Between the two wheels on one side of a pool robot, a cover must keep hands and twigs off the gears, in sun and chlorinated water. Datum is the pinion's axis, with x forward along the wheels' line and z outward from the robot's middle: the wheels, 51 and 45.8 mm in radius, turn at x 135 and −130, and the track runs in straight lines over both, its inner teeth ending at z 139. Two 7.4 mm screw bosses end at x ±58, z 131; a loose idler, 12 mm wide and with its outer face at z 134.1, turns on an 8 mm post 33.5 mm above the datum that has a shoulder at z 121.8, ends at z 138.5 and has nothing else to keep it on. Nothing may stand out past z 149, and 40,000 are made a year.

The plate is seen and stands in the sun, so it is ASA, injection moulded at 2.5 mm. It fills the opening between wheels and track, about 1 mm clear of both. The field lies between z 139.5 and 142, half a millimetre outside the track's teeth, and flares up to z 145 beside the wheels.

Two wells reach down to the bosses at z 131. They sink the screw heads, so nothing catches on steps or pool walls. Two ribs, 96 mm long, stiffen the flat field between the screws.

The idler needs a stop on its post. A ring on the plate's back surrounds the post's end and stops at z 134.6, 12.8 mm from the post's shoulder, which leaves the idler 0.8 mm of end play. The plate thus does the work of a clip, and the idler comes free when the plate is taken off.

The part in FreeCAD (millimetres):

```python
"""Far side plate. Y points down."""

import math

import FreeCAD as App
import Part
from FreeCAD import Vector

WALL = 2.5  # of most mouldings
DRAFT = 1  # degrees
SLOPE = math.tan(math.radians(DRAFT))
PLAY, END_PLAY = 0.3, 0.5  # of the wet plain bearings
CLEAR_D = 4.2
WELL_D = 7.6
MODULE = 2
FRONT_TEETH, REAR_TEETH = 49, 44
GEAR_TEETH, PINION_TEETH = 17, 18
GEAR_WIDTH = 12
BAND, TREAD = 2.5, 1.5
TRACK_TIGHT = 0.75
PITCH_LINE = (BAND + TRACK_TIGHT) / 2  # the band bends about its middle, so far outside the wheels' teeth
LUG_HEIGHT = 3
FRONT_R = MODULE * (FRONT_TEETH / 2 + 1)
REAR_R = (FRONT_R + PITCH_LINE) * REAR_TEETH / FRONT_TEETH - PITCH_LINE
FRONT_Z, REAR_Z = FRONT_R + BAND + TREAD, REAR_R + BAND + TREAD
WHEELBASE = MODULE * ((FRONT_TEETH + REAR_TEETH) / 2 + 4 * GEAR_TEETH + PINION_TEETH)
TAPER = math.asin((FRONT_Z - REAR_Z) / WHEELBASE)  # of each run of the track against the line through both axles
PINION_REACH = MODULE * (FRONT_TEETH / 2 + 2 * GEAR_TEETH + PINION_TEETH / 2)  # from the front axle
WHEEL_PLACES = ((PINION_REACH, FRONT_R), (PINION_REACH - WHEELBASE, REAR_R))
FRAME_Y = 100
TRACK_Y, OUTER_Y = 104, 145
WEB_Y = 139.5  # inner face of the wheels' webs and of the side plates
PLATE_SCREWS = [(-58, 0), (58, 0)]
PLATE_GAP, PLATE_FLARE = 1, 15  # round the wheels
PLATE_END = PINION_REACH - FRONT_R / 2
PLATE_CRESCENT = (-19, 1000, 1.2)  # across, radius, depth
PLATE_SEAT_Y, PLATE_RIBS, PLATE_RIB_LENGTH = 131, (12, -30), 96
GEAR_COVER_Y = TRACK_Y + GEAR_WIDTH + 2 * PLAY
IDLER_D, IDLER_WIDTH, IDLER_POST_D = 22, 12, 8
IDLER_Y = GEAR_COVER_Y + WALL + 3
IDLER_UP = (FRONT_R - PINION_REACH * math.sin(TAPER) - TRACK_TIGHT - LUG_HEIGHT - IDLER_D / 2) / math.cos(TAPER)


def peg(d, start, end):
    """A drafted post or core pin down along Z, of diameter d at its small end."""
    height = start - end
    return Part.makeCone(d / 2 + SLOPE * height, d / 2, height, Vector(0, 0, start), Vector(0, 0, -1))


def block(x0, x1, y0, y1, start, end):
    """A drafted block along Z with these sizes at start; it narrows toward end."""
    wires = []
    for z, less in ((start, 0), (end, SLOPE * abs(end - start))):
        a, b, c, d = x0 + less, x1 - less, y0 + less, y1 - less
        wires.append(Part.makePolygon([Vector(a, c, z), Vector(b, c, z), Vector(b, d, z), Vector(a, d, z), Vector(a, c, z)]))
    return Part.makeLoft(wires, True, True)


def dish(inner, outer, start, end):
    """A drafted ring between two radii, which gets thinner from start down to end."""
    height = start - end
    draft = 2 * SLOPE * height
    base, down = Vector(0, 0, start), Vector(0, 0, -1)
    return Part.makeCone(outer, outer - draft, height, base, down).cut(
        Part.makeCone(inner, inner + draft, height, base, down))


def plate_outline():
    """The face between both wheels and both runs of the track, cut off square at the ends."""
    ends = []
    for x, r in WHEEL_PLACES:
        out = math.copysign(1, x)
        end = out * PLATE_END
        run = out * (r - TRACK_TIGHT - 0.5 + math.sin(TAPER) * (end - x)) / math.cos(TAPER)
        gap = r + PLATE_GAP
        notch = out * math.sqrt(gap**2 - (end - x)**2)
        a, b = Vector(end, -run, PLATE_SEAT_Y), Vector(end, -notch, PLATE_SEAT_Y)
        c, d = Vector(end, notch, PLATE_SEAT_Y), Vector(end, run, PLATE_SEAT_Y)
        middle = Vector(x - out * gap, 0, PLATE_SEAT_Y)
        ends.append((a, [Part.makeLine(a, b), Part.Arc(b, middle, c).toShape(), Part.makeLine(c, d)], d))
    (front_a, front, front_d), (rear_a, rear, rear_d) = ends
    return Part.Face(Part.Wire(front + [Part.makeLine(front_d, rear_a)] + rear + [Part.makeLine(rear_d, front_a)]))


def plate_skin(side, depth):
    """All that lies inboard of the side plate's face, moved inward by depth: a field that flares up to both wheels, with a crescent."""
    field, (up, radius, dent) = WEB_Y + WALL - depth, PLATE_CRESCENT
    solid = Part.makeBox(400, 180, field - FRAME_Y, Vector(-200, -90, FRAME_Y))

    points = [Vector(0, -side * (up + u), field + z) for u, z in ((0, -dent), (26, dent), (-10, dent))]
    crescent = Part.Face(Part.makePolygon(points + points[:1]))
    centre = Vector(0, 0, field + radius)
    crescent.rotate(centre, Vector(0, 1, 0), -10)
    solid = solid.cut(crescent.revolve(centre, Vector(0, 1, 0), 20))

    for x, r in WHEEL_PLACES:
        out = math.copysign(1, x)  # the profile lies beyond the wheel, clear of the plate
        lip, top = r + PLATE_GAP + 2, OUTER_Y - depth
        rise = top - field
        # the cove leaves the field at a slope of 0.04
        bulge = math.tan((math.atan2(rise, PLATE_FLARE) - math.atan(0.04)) / 2) / 2
        start = Vector(x + out * (lip + PLATE_FLARE), 0, field)
        middle = Vector(x + out * (lip + PLATE_FLARE / 2 - bulge * rise), 0, field + rise / 2 - bulge * PLATE_FLARE)
        end = Vector(x + out * lip, 0, top)
        cove = Part.Arc(start, middle, end).toShape()
        rest = Part.makePolygon([
            end,
            Vector(x, 0, top),
            Vector(x, 0, field - 1),
            Vector(x + out * (lip + PLATE_FLARE), 0, field - 1),
            start,
        ])
        profile = Part.Face(Part.Wire([cove] + rest.Edges))
        solid = solid.fuse(profile.revolve(Vector(x, 0, 0), Vector(0, 0, 1), 360))
    return solid.removeSplitter()


side = 1

plate = plate_outline().extrude(Vector(0, 0, OUTER_Y - PLATE_SEAT_Y + 1))
plate = plate.makeFillet(0.8, [e for e in plate.Edges if e.BoundBox.ZLength > 1])
plate = plate.common(plate_skin(side, 0))
plate = plate.cut(plate_skin(side, WALL))

for x, y in PLATE_SCREWS:
    place = Vector(x, y, 0)
    plate = plate.fuse(peg(WELL_D + 3.6, WEB_Y + 1, PLATE_SEAT_Y).translated(place))
    plate = plate.cut(peg(WELL_D, OUTER_Y, PLATE_SEAT_Y + WALL).translated(place))
    plate = plate.cut(Part.makeCylinder(CLEAR_D / 2, OUTER_Y - PLATE_SEAT_Y, Vector(x, y, PLATE_SEAT_Y)))

for up in PLATE_RIBS:
    rib = block(-PLATE_RIB_LENGTH / 2, PLATE_RIB_LENGTH / 2, -0.8, 0.8, WEB_Y + 0.5, WEB_Y - 4.5)
    plate = plate.fuse(rib.translated(Vector(0, -side * up, 0)))

if side > 0:  # socket that keeps the idler on its post
    socket = dish(IDLER_POST_D / 2 + 0.1, IDLER_POST_D / 2 + 2.1, WEB_Y + 0.5, IDLER_Y + IDLER_WIDTH + END_PLAY)
    plate = plate.fuse(socket.translated(Vector(0, -IDLER_UP, 0)))

result = plate.removeSplitter()
Part.show(result)
```
